The robot's chest is also its front service door: it swings up and is held shut at the foot. One a year, white, seen from close by.

Datum: the middle of the face's foot, 64 mm ahead of the central axis and 267 mm above the floor. The face leans out to 105 mm ahead at 530 mm up. The side faces are 72 mm from the centre at the foot and 138 mm at the top; their panels stop short of the corners.

Two hinges under the deck are centred 104 mm either side. Each has two 3.2 mm holes, 22 mm apart, 260.2 mm up the slope. A 55 × 14 mm hook pad sits behind the panel, centred 26 mm up the slope. The hinge pins are 102 mm ahead of the central axis and 534 mm up. The skirt below ends at 265 mm, in a 130 mm square about the axis, and must not be touched when the upper body is turned, by up to 15° either way, nor when the door is opened in any of these positions.

As a door it only has to carry itself and look clean. I cut it by laser from 1.5 mm white ABS. It weighs about 90 g (210 × 265 × 1.5 mm at 1.05 g/cm³), which two small hinges hold easily.

The outline is a plain trapezium, 144 mm wide at the foot and 276 mm at the top. It runs right out to the side faces, so it covers the gaps left by the side panels and shows one clean edge at each corner.

Four 3.4 mm holes take M3 screws for the hinges, 6 mm below the upper edge. At the foot there are no holes: loop tape glued behind the panel meets the hook pad, and a pull opens it. The foot is trimmed by 1 mm along the slope, which leaves 3 mm of height above the skirt while the door is shut. The foot sinks as it swings out, 268.7 mm from the pins, and passes 1.2 mm above the skirt's corner when the body is turned by 15°, where that corner is 79.6 mm ahead of the axis.

The model, in FreeCAD:

```python
"""Chest panel, drawn flat: x across, y up the slope, z outward.

Its back lies on z = 0, so the datum, on the outer face, is at z = 1.5.
"""

import FreeCAD as App
import Part
from FreeCAD import Vector
from math import atan2, cos, sin, tan

PANEL_T = 1.5
CLEAR = {2: 2.4, 3: 3.4, 4: 4.5}
CHEST_FACE = ((64, 267), (105, 530))
FLANK_FACE = ((72, 267), (138, 530))
PANEL_FOOT = 1
HINGE_KNUCKLE = 4
HINGE_HOLE = 9.5
HINGE_PITCH = 22
CHEST_HINGES = (-104, 104)
DECK_TOP = 539
DECK_T = 3
DECK_Z = DECK_TOP - DECK_T


def lean(face):
    """How far a sloping face leans out from upright, in radians."""
    (r0, z0), (r1, z1) = face
    return atan2(r1 - r0, z1 - z0)


def up_slope(face, z):
    return (z - face[0][1]) / cos(lean(face))


def reach(face, z, depth=0):
    """Distance from the centre, at height z, of the plane that lies depth behind the face."""
    return face[0][0] + (z - face[0][1]) * tan(lean(face)) - depth / cos(lean(face))


def hinge_axis(face):
    """Distance from the centre and height of the pin of a hinge between the deck and that panel."""
    z = DECK_Z - HINGE_KNUCKLE / 2
    return reach(face, z, PANEL_T + HINGE_KNUCKLE / 2), z


def hinge_v(face):
    """The hinge pin's place up the panel."""
    r, z = hinge_axis(face)
    return (r - face[0][0]) * sin(lean(face)) + (z - face[0][1]) * cos(lean(face))


def hinge_holes(hinges):
    return [u + s * HINGE_PITCH / 2 for u in hinges for s in (-1, 1)]


def circles(places, d):
    return [Part.Wire(Part.makeCircle(d / 2, Vector(x, y, 0))) for x, y in places]


def torso_outline(face, left, right, gap, hinges, foot=PANEL_FOOT):
    """A torso panel between the faces on its two sides, with the holes for its hinges."""
    length = up_slope(face, face[1][1])

    def half_width(side, v):
        return side[0][0] + (side[1][0] - side[0][0]) * v / length - gap

    outline = Part.makePolygon([
        Vector(-half_width(left, foot), foot, 0),
        Vector(half_width(right, foot), foot, 0),
        Vector(half_width(right, length), length, 0),
        Vector(-half_width(left, length), length, 0),
        Vector(-half_width(left, foot), foot, 0),
    ])
    holes = circles([(u, hinge_v(face) - HINGE_HOLE) for u in hinge_holes(hinges)], CLEAR[3])
    return Part.makeFace([outline] + holes, "Part::FaceMakerBullseye")


def make_chest_panel():
    outline = torso_outline(CHEST_FACE, FLANK_FACE, FLANK_FACE, 0, CHEST_HINGES)
    return outline.extrude(Vector(0, 0, PANEL_T))


result = make_chest_panel()
Part.show(result)
```
